- Ends one side of a belt conveyor's frame and carries a bearing of the driven drum.
- Datum: drum axis; x up the slope, z square to the belt.
- Frame: two 40 × 40 mm steel tubes at z = ±100, which end at x = -120.
- Shaft: 40 mm. The drum, already welded to its shaft, must go in from the upper end.
- Bearing: two-bolt flange unit, M12 bolts at x = 0, z = ±72.
- Proximity switch on one side: two M4 screws at x = -310 and -240, z = -75.
- Gear motor's torque post, 45 mm diameter, on one side: welded on at x = -172, z = -80.
- Loads: 5 kN of belt pull on each bearing toward -x; 3.7 kN at the torque post.
- Dusty, damp barn.
- Two per conveyor, one each side: 300 a year.

The drum can't be threaded through closed holes, so the plate has a slot 50 mm wide, open at the upper end. The 40 mm shaft slides in with 5 mm to spare all round, and the bearing is then bolted over it.

I use 12 mm S235. The M12 bolts go straight into the plate with one diameter of thread, so no nuts are needed on the inside beside the drum. Above and below the slot 95 mm of plate remains, less one bolt hole, and 5 kN hardly loads it.

The plate runs back to x = -330, which gives 210 mm of overlap for welding to each tube and a place for switch and torque post. Its height of 240 mm matches the tubes' outer faces. The front corners are cut back. Laser cutting makes the outline and the slot, and both sides use the same drawing, so the M4 holes stay empty on one. The threads are masked before painting.

CAD program (FreeCAD, mm):

```python
"""Head plate, drawn flat about the drum axis: y here is the brief's z."""

import FreeCAD as App
import Part
from FreeCAD import Vector

SIDES = (1, -1)
FLANGE_UNIT = {50: (157, 115, 18, 40, 52, 16, 30), 40: (144, 100, 16, 36, 49, 12, 30), 25: (99, 68, 14, 27, 34, 10, 25)}  # ISO 3228, by bore: bolt centres, width, flange, housing, ring, bolt and its length
CHORD = (40, 40, 3)
CHORD_Z = 100
END_PLATE_T = 12
SHAFT_SLOT = {40: 50, 25: 34}
WAGON_SWITCH_AT = (-275, -75)
BOX_SCREWS = (-35, 35)


def outline(points, r, thickness):
    pts = [Vector(x, y, -thickness / 2) for x, y in points]
    face = Part.Face(Part.makePolygon(pts + pts[:1]))
    plate = face.extrude(Vector(0, 0, thickness))
    corners = [e for e in plate.Edges if e.BoundBox.ZLength > thickness / 2]
    return plate.makeFillet(r, corners)


def slot(length, width, depth):
    r = width / 2
    z = -depth / 2
    a, b = Vector(0, r, z), Vector(0, -r, z)
    c, d = Vector(length, -r, z), Vector(length, r, z)
    wire = Part.Wire([
        Part.Arc(a, Vector(-r, 0, z), b).toShape(),
        Part.LineSegment(b, c).toShape(),
        Part.LineSegment(c, d).toShape(),
        Part.LineSegment(d, a).toShape(),
    ])
    return Part.Face(wire).extrude(Vector(0, 0, depth))


def holes(d, points, depth):
    return [Part.makeCylinder(d / 2, depth, Vector(x, y, -depth / 2)) for x, y in points]


def shifted(points, origin):
    return [(x + origin[0], y + origin[1]) for x, y in points]


FRAME_Z = CHORD_Z + CHORD[1] / 2

p = outline([(-330, -FRAME_Z), (50, -FRAME_Z), (90, -60), (90, 60), (50, FRAME_Z), (-330, FRAME_Z)], 10, END_PLATE_T)
p = p.cut(slot(200, SHAFT_SLOT[40], 2 * END_PLATE_T))
p = p.cut(holes(12, [(0, s * FLANGE_UNIT[40][0] / 2) for s in SIDES], 2 * END_PLATE_T))
p = p.cut(holes(4, shifted([(x, 0) for x in BOX_SCREWS], WAGON_SWITCH_AT), 2 * END_PLATE_T))

result = p.removeSplitter()
Part.show(result)
```
